- Hangs a small video camera under the nose of a quadcopter, so that the pilot can set its tilt by hand.
- Datum: the tilt axis, along x; y forward, z up.
- Above: the underside of a 2 mm plate at z 17.5, with 3.2 mm holes at x ±15.25, y 0.
- Camera: 19 mm wide and 19 mm high, from y -9 to 4. Its 14 mm lens reaches y 12. An M2 thread, 3 mm deep, lies on the axis in each side. Its M2 x 6 screw has a conical spring washer, 0.5 mm high, under the head.
- Tilt: from level to 30° up, stopped at both ends and held at any angle between them.
- Load: camera of 7.5 g, accelerations up to 6 g and constant vibration from the rotors.
- The camera's cable leaves from its back.
- Outdoors, dry, up to 40 °C.
- 3,000 a year.

The load is under half a newton, so holding the angle under vibration matters more than strength. Two cheeks flank the camera, and M2 screws through them serve as pivot and clamp. The gap is 19.2 mm at the camera's top, so the camera slips in freely and the screws pull the cheeks on to it. The spring washers keep up the clamp as the nylon creeps. Both 2.4 mm pivot holes are drilled in one pass, so they line up.

A 2.2 mm rib between the cheeks makes both stops. The camera's top meets it behind the axis when level, and the lens meets it at 30°. No extra piece is needed, and the cable stays free.

A 2.5 mm web lies against the plate and joins the cheeks. Two bosses, 8 mm deep with 2.4 mm pilots, take thread-forming screws through the plate's holes.

Glass-filled nylon keeps the cheeks stiff at 2.6 mm, measured at the pivot. The bracket is moulded with its parting on the face that meets the plate. The cheeks have 0.5° of draft, so it leaves the mould without slides.

The part in OpenSCAD (millimetres):

```openscad
// Camera bracket.

$fn = 96;
eps = 0.01;

DRAFT = 1;
M2_CLEAR = 2.4;
PILOT = 2.4;
BOSS_D = 6;
PLATE_T = 2;
PLATE_GAP = 34;
BOTTOM_Z = 2;  // this and the next three are heights above the ground; the part itself is drawn about the tilt axis
FLOOR_Z = BOTTOM_Z + PLATE_T;
TOP_Z = FLOOR_Z + PLATE_GAP;
CAMERA_Z = 20.5;
CAMERA_W = 19;
LENS_D = 14;
LENS_FRONT = 12;
TILT = 30;
CHEEK_T = 2.8;
CHEEK_L = 13;
CAMERA_SCREW_X = 15.25;
BRACKET_WEB = 2.5;
BRACKET_BOSS_H = 8;
CHEEK_DRAFT = 0.5;
CHEEK_GAP = CAMERA_W + 0.2;
STOP_RIB_T = 2.2;

drilled = true;

top = TOP_Z - CAMERA_Z;
half = CAMERA_W / 2;
knee = -half * tan(TILT / 2);
lens = [for (y = [LENS_FRONT - 4, LENS_FRONT - 0.5])
    [y * cos(TILT) - LENS_D / 2 * sin(TILT), y * sin(TILT) + LENS_D / 2 * cos(TILT)]];
lean = tan(CHEEK_DRAFT);
inside = CHEEK_GAP / 2 - (top - half) * lean;
outside = half + CHEEK_T + top * lean;

// A blade hanging down from z = 0, its walls leaning in by CHEEK_DRAFT.
module blade(width) {
    height = top + CHEEK_L / 2 + eps;
    inset = 2 * height * lean;
    mirror([0, 0, 1])
        linear_extrude(height, scale = [1 - inset / width, 1 - inset / CHEEK_L])
            square([width, CHEEK_L], center = true);
}

// A side view, y across and z up, drawn out along x.
module side_prism() {
    rotate([90, 0, 90])
        linear_extrude(2 * CAMERA_W, center = true)
            children();
}

module cheeks() {
    intersection() {
        for (side = [-1, 1])
            translate([side * (inside + outside) / 2, 0, top])
                blade(outside - inside);
        side_prism() {
            circle(CHEEK_L / 2);
            translate([-CHEEK_L / 2, 0])
                square([CHEEK_L, top]);
        }
    }
}

// the camera's top meets this rib behind the axis when level, its lens at full tilt
module stop_rib() {
    intersection() {
        translate([0, 0, top])
            blade(STOP_RIB_T);
        side_prism()
            polygon([
                [-CHEEK_L / 2, top],
                [-CHEEK_L / 2, half],
                [knee, half],
                [knee + 0.1, half + 2.5],
                lens[0],
                lens[1],
                [CHEEK_L / 2, lens[1][1]],
                [CHEEK_L / 2, top]
            ]);
    }
}

module web() {
    corner_r = 3;
    x = CAMERA_SCREW_X + 3.5 - corner_r;
    y = (CHEEK_L + 1) / 2 - corner_r;
    hull()
        for (sx = [-1, 1], sy = [-1, 1])
            translate([sx * x, sy * y, top - BRACKET_WEB])
                cylinder(h = BRACKET_WEB, r1 = corner_r - BRACKET_WEB * tan(DRAFT), r2 = corner_r);
}

difference() {
    union() {
        cheeks();
        stop_rib();
        web();
        for (side = [-1, 1])
            translate([side * CAMERA_SCREW_X, 0, top - BRACKET_BOSS_H])
                cylinder(h = BRACKET_BOSS_H, r1 = BOSS_D / 2 - 0.1, r2 = BOSS_D / 2 + 0.1);
    }
    for (side = [-1, 1])
        translate([side * CAMERA_SCREW_X, 0, top - BRACKET_BOSS_H - eps])
            cylinder(h = BRACKET_BOSS_H + 2 * eps, d = PILOT);
    if (drilled)
        rotate([0, 90, 0])
            cylinder(h = 2 * CAMERA_W, d = M2_CLEAR, center = true);
}
```
